The landing gear of a 62 kg spraying drone has a front and a rear foot on each side. One piece per side joins them, stops the splayed legs from spreading fore and aft, and keeps the feet from sinking into soft soil.

- Feet: flat tops 40 mm wide and 8 mm above ground, seat centres 816.5 mm apart
- Each seat has two M4 threads, 9 mm either side of its centre. The front pair's line is turned 48° from crosswise, its outer hole forward; the rear pair's 41°, its outer hole aft.
- Spreading force about 130 N in a heavy landing
- Must spring back after landing across a 50 mm stone midway
- Mud, stubble, chemicals
- 200 a year, left and right together

A stone lifts the middle by a fixed height, 50 − 8 = 42 mm, so a thin skid is stressed less than a thick one. I choose a flat strip of 6061-T6, 3 mm thick. With its ends held level, the stress is 12 × 69,000 × 42 × 3 / 816² = 157 MPa, or about 177 MPa across a screw hole, below yield. At 6 mm it would be double that and the strip would stay bent.

The 130 N tie force is trivial for a section of 40 x 3 mm.

The strip is as wide as the feet, 40 mm, to spread load on soft soil, and its ends are fully rounded so that they don't catch in stubble. Four 4.5 mm holes match the threads.

Laser cutting gives outline and holes in one step. As the piece is flat, turning it over makes the other side's.

The part in CadQuery (millimetres):

```python
"""Skid."""

import math
import cadquery as cq

CLEAR = {3: 3.4, 4: 4.5, 5: 5.5, 6: 6.6}
ARM_Z = 430
PLATE, FRAME_GAP = 2, 60
BELLY_Z = ARM_Z - FRAME_GAP / 2 - PLATE
LEG_SPLAY = 29
FRONT_LEG_Y, FRONT_LEG_HEADING, REAR_LEG_Y, REAR_LEG_HEADING = -372, -48, 231, 41
SKID_X, SKID_W, SKID_T, SKID_SEAT, SKID_SCREW = 284, 40, 3, 68, 9
LEG_RUN = BELLY_Z * math.tan(math.radians(LEG_SPLAY))
LEGS = [(FRONT_LEG_Y, FRONT_LEG_HEADING), (REAR_LEG_Y, REAR_LEG_HEADING)]


def polar(radius, degrees):
    return radius * math.cos(math.radians(degrees)), radius * math.sin(math.radians(degrees))


def on_foot(y, heading, x=0):
    return SKID_X + polar(x, heading)[0], y + polar(LEG_RUN - SKID_SEAT + x, heading)[1]


def make_skid():
    front, rear = (on_foot(y, heading)[1] for y, heading in LEGS)
    screws = [on_foot(y, heading, way * SKID_SCREW) for y, heading in LEGS for way in (1, -1)]
    return (
        cq.Workplane("XY")
        .moveTo(SKID_X, (front + rear) / 2)
        .slot2D(rear - front + SKID_W, SKID_W, 90)
        .pushPoints(screws)
        .circle(CLEAR[4] / 2)
        .extrude(SKID_T / 2, both=True)
    )


result = make_skid()
```
